A soft 4 mm vacuum tube runs up through a robot's shoulder, inside a gear unit whose hollow shaft spins at up to about 1,600 rpm. The tube must never touch that shaft. Design the guide that keeps them apart; we need 600 a year, two per robot.

It's carried by the shoulder spindle, which turns slowly with the arm through 115°. Depths are from the spindle's top face. The spindle has a 12 mm bore that ends at 16.5 mm. Below that the spinning parts begin, with a 14 mm bore, and they end at 79.5 mm.

Above the top face there's a space 18 mm across and 9 mm high. A 3 mm steel pipe comes down 15 mm into the guide from there, with the tube pushed over its end. The guide has to go in from above, stay put without tools or glue, and not scuff the tube as it twists.

Acetal slides well against a soft tube and springs enough to snap in, so I turn the liner from acetal rod in one piece.

It reaches 82 mm down from the spindle's top face and ends 2.5 mm below the spinning parts, so the tube is covered all the way. Its 11.9 mm outside leaves about 1 mm to the 14 mm bore. The 8.5 mm inside takes the tube where it is stretched over the pipe, and leaves 1.7 mm of wall.

The top 14 mm are 12.08 mm across and press into the spindle's 12 mm bore. A collar, 15 mm across and 1.5 mm thick, stops it on the top face, well within the space there. At 16.7 mm a barb of 12.4 mm springs out, 0.2 mm past the end of the bore, so the liner cannot creep up. A 1 mm ramp leads the barb in.

Both mouths are flared, so that the twisting tube meets no sharp edge.

The model, in build123d:

```python
"""Shoulder liner."""

from build123d import *

SHOULDER_LINER = dict(d=12, bore=8.5, length=82, seat=14, catch=16.7, collar=15, collar_t=1.5)
LINER_GRIP, LINER_RELIEF, LINER_FLARE, LINER_BARB, LINER_RAMP = 0.08, 0.1, 1, 0.4, 1  # grip, relief and barb are on the diameter


def turn(*profile, mode=Mode.ADD):
    """Revolves the outline (r, z) about z."""
    revolve(Face(Wire.make_polygon([(r, 0, z) for r, z in profile])), Axis.Z, mode=mode)


def liner(d, bore, length, seat, catch, collar, collar_t):
    """A sleeve that hangs from its collar on z = 0, tight in its seat, with a barb past the seat's far end and both mouths flared."""
    tight, loose, barb, inner, flare = (d + LINER_GRIP) / 2, (d - LINER_RELIEF) / 2, (d + LINER_BARB) / 2, bore / 2, LINER_FLARE
    with BuildPart() as part:
        turn((inner + flare / 2, -length), (loose, -length), (loose, -catch - LINER_RAMP), (barb, -catch), (loose, -catch), (loose, -seat), (tight, -seat), (tight, 0),
             (collar / 2, 0), (collar / 2, collar_t), (inner + flare, collar_t), (inner, collar_t - 2 * flare), (inner, flare - length))
    return part.part


result = liner(**SHOULDER_LINER)
```
